- Shields a group of vent slots in the upright cover of a battery cabinet. Gas from lead-acid batteries must get out; spray and hose water must stay out.
- Datum: centre of the slot group, on the cover's face.
- Slots: twelve, each 90 × 6 mm, together 310 mm wide and 66 mm high; about 6,400 mm² open.
- The cover is flat 1.5 mm steel, painted after assembly.
- Room: up to 60 mm out from the cover.
- Water comes from above and from the sides.
- 80 a year, one low and one high on each cabinet.

Gas can leave downward while falling water cannot get in, so the hood must be closed at the top, front and sides and open below. If the sides and the top stopped where the front's bends begin, a gap 2.8 mm wide would run from the cover to the front at each end of the top, and water from above and from the side would get in there. So behind the front bends the sides go up 2 mm further, to the underside of the top, and the top reaches 3.5 mm further at each end, flush with the outside of the sides. In each front corner the bends leave a hole about 3 mm wide; these two holes and the seams between top and sides are welded shut. The hood is DC01, 1.5 mm like the cover, cut by laser, folded and welded on. Both are then painted together.

It is 350 mm wide, 20 mm past the slots on each side. The top lies 12 mm above the highest slot. The lower edge hangs 42 mm below the lowest one, so that splashes have to climb to get in.

The depth of 25 mm follows from the air path. The mouth is 347 × 23.5 mm, about 8,150 mm², more than the slots' 6,400 mm², so the hood does not choke them. More depth would only stick out further into the way.

CAD program (CadQuery, mm):

```python
"""Vent hood."""

import math
import cadquery as cq

SKIN = 1.5
VENT_HOOD = (350, 120, 25)


def bend_radius(t):
    return math.ceil(2.5 * t) / 2


def setback(t):
    """From the outside of a square bend to where the flat begins."""
    return bend_radius(t) + t


def block(wide, deep, high, z):
    """A block from y = 0 and from z up, in the middle of x."""
    return cq.Workplane("XY", origin=(0, 0, z)).box(wide, deep, high, centered=(True, False, False))


def make_vent_hood():
    """Open below: it keeps spray and wash water out of the slots. Origin on the cover, in the middle of the slots."""
    (wide, high, deep), edge, top = VENT_HOOD, setback(SKIN), 45

    # front and sides
    inside = (
        block(wide - 2 * SKIN, deep - SKIN, high - edge, top - high)
        .edges("|Z and >Y")
        .fillet(bend_radius(SKIN))
    )
    hood = (
        block(wide, deep, high - edge, top - high)
        .edges("|Z and >Y")
        .fillet(edge)
        .cut(inside)
    )

    # top, bent over from the front
    lid = (
        cq.Workplane("YZ")
        .moveTo(deep, top - edge - 1)
        .lineTo(deep, top - edge)
        .tangentArcPoint((deep - edge, top), relative=False)
        .lineTo(0, top)
        .lineTo(0, top - SKIN)
        .lineTo(deep - edge, top - SKIN)
        .tangentArcPoint((deep - SKIN, top - edge), relative=False)
        .lineTo(deep - SKIN, top - edge - 1)
        .close()
        .extrude(wide / 2 - edge, both=True)
    )

    # behind the front bends the sides go up to the top, and the top reaches out over them; weld closes the corners
    corners = block(wide, deep - edge, edge, top - edge).cut(
        block(wide - 2 * SKIN, deep - edge, edge - SKIN, top - edge)
    )
    return hood.union(lid).union(corners)


result = make_vent_hood()
```
